A see-through link in a toy arm has to swing freely beside a beam, held by this part alone. The link is 6.15 mm thick with a plain 5.4 mm hole; the beam lies 0.2 mm behind it, also 6.15 mm thick, with a 4.2 mm hole on the same axis that has a recess 5.4 mm wide and 1 mm deep at both ends. On the link's open side 6 mm is free. A forced stop pulls the link sideways with about 30 N, nothing is greased, children fit and remove it without tools, and with six in each set we need 600,000 a year.

One piece does three jobs along its length: a cap keeps the link on, a journal lets it swing, and a snap peg grips the beam.

The peg has to pass through the link first, so its barb is 5.0 mm across for the 5.4 mm hole. The journal is 5.1 mm, which leaves 0.3 mm of play, and 6.15 mm long. The cap is 7.2 mm across, wide enough to stop the link, and 1.2 mm high.

The link pulls at mid-journal, about 3.3 mm from the beam. The root is loose in the recess, so the beam first grips the pin 1 mm deeper, and the lever is 4.3 mm. That gives 129 N mm, or about 10 MPa on the 5.1 mm root. Acetal carries this, runs dry against the link, and springs at the peg. The slotted legs beyond the root are weaker: bent across their 2.4 mm width they have a section modulus of only 1.3 mm³, and alone they would see about 100 MPa, past acetal's yield of about 65 MPa. They hold only if the root's shoulder and the barb take part of the load, so a forced stop has to be tested before the mould is cut.

Two flutes, 1.4 mm wide, thin the journal to even walls and leave its round flanks to bear. The injection mould parts along the axis, and the gate enters the cap, away from the running surface.

CAD program (build123d, mm):

```python
"""Link pin."""

from functools import cache
from math import radians, tan
from build123d import *

LAYER = 6.35
PLAY = 0.2  # a beam is this much thinner than its layer, so that neighbours turn freely
SEAT_DEPTH = 1.0
SHANK = 4.1
BARB, BARB_WIDTH, BARB_RAMP, SLOT = 5.0, 2.4, 80, 2.3
TIP_SUNK = 0.15  # the tip stays under the beam's face when the flange is pushed home
NIB, NIB_WIDTH = 4.4, 0.8  # keeps a long pin in the first beam until the second is on
FLANGE = 5.1
CAP, CAP_H = 7.2, 1.2
JOURNAL = 5.1
FLUTE_WEB = 1.4


@cache
def peg(layers=1, shank=SHANK):
    """A snap peg along +X from a layer's border: a flange, a solid shank through any layer before the last, and in the last layer two legs with a ramped barb."""
    face = layers * LAYER - PLAY / 2
    tip, catch, ramp = face - TIP_SUNK, face - SEAT_DEPTH, (BARB - shank) / 2 / tan(radians(BARB_RAMP))
    with BuildPart() as body:
        with BuildSketch():
            Polygon((-PLAY, 0), (-PLAY, FLANGE / 2), (SEAT_DEPTH, FLANGE / 2), (SEAT_DEPTH, shank / 2), (catch, shank / 2), (catch + ramp, BARB / 2), (tip, shank / 2 - 0.05), (tip, 0), align=None)
        revolve(axis=Axis.X)
        with BuildSketch(Plane.YZ.offset((layers - 1) * LAYER + SEAT_DEPTH + 0.05)):
            Rectangle(SLOT, 2 * BARB)
            with GridLocations(0, BARB_WIDTH + BARB, 1, 2):
                Rectangle(2 * BARB, BARB)
        extrude(amount=LAYER, mode=Mode.SUBTRACT)
        for k in range(1, layers):
            nib = [(0, shank / 2 - 0.1), (0.05, NIB / 2), (0.2, NIB / 2), (SEAT_DEPTH, shank / 2 - 0.1)]
            with BuildSketch(Plane((catch - k * LAYER, 0, 0))):
                Polygon(*[(x, -y) for x, y in nib], *reversed(nib), align=None)
            extrude(amount=NIB_WIDTH / 2, both=True)
    return body.part


def pivot(swinging, held):
    """A fluted journal for the layers that swing, and a peg for the layers behind them."""
    with BuildPart() as body:
        Cylinder(JOURNAL / 2, swinging * LAYER - PLAY, rotation=(0, 90, 0), align=(Align.CENTER, Align.CENTER, Align.MIN))
        add(Pos(swinging * LAYER, 0) * peg(held))
        with BuildSketch(Plane.XY.offset(FLUTE_WEB / 2), Plane.XY.offset(-FLUTE_WEB / 2 - JOURNAL)):
            with Locations((swinging * LAYER / 2, 0)):
                Rectangle(swinging * LAYER - PLAY - 2, FLUTE_WEB)
        extrude(amount=JOURNAL, mode=Mode.SUBTRACT)
    return body.part


def make_pivot_pin():
    return pivot(1, 1)


def cap():
    with BuildPart() as head:
        with BuildSketch():
            Polygon((0, 0), (0, CAP / 2), (-CAP_H + 0.3, CAP / 2), (-CAP_H, FLANGE / 2), (-CAP_H, 0), align=None)
        revolve(axis=Axis.X)
    return head.part


with BuildPart() as body:
    add([cap(), make_pivot_pin()])

result = body.part
```
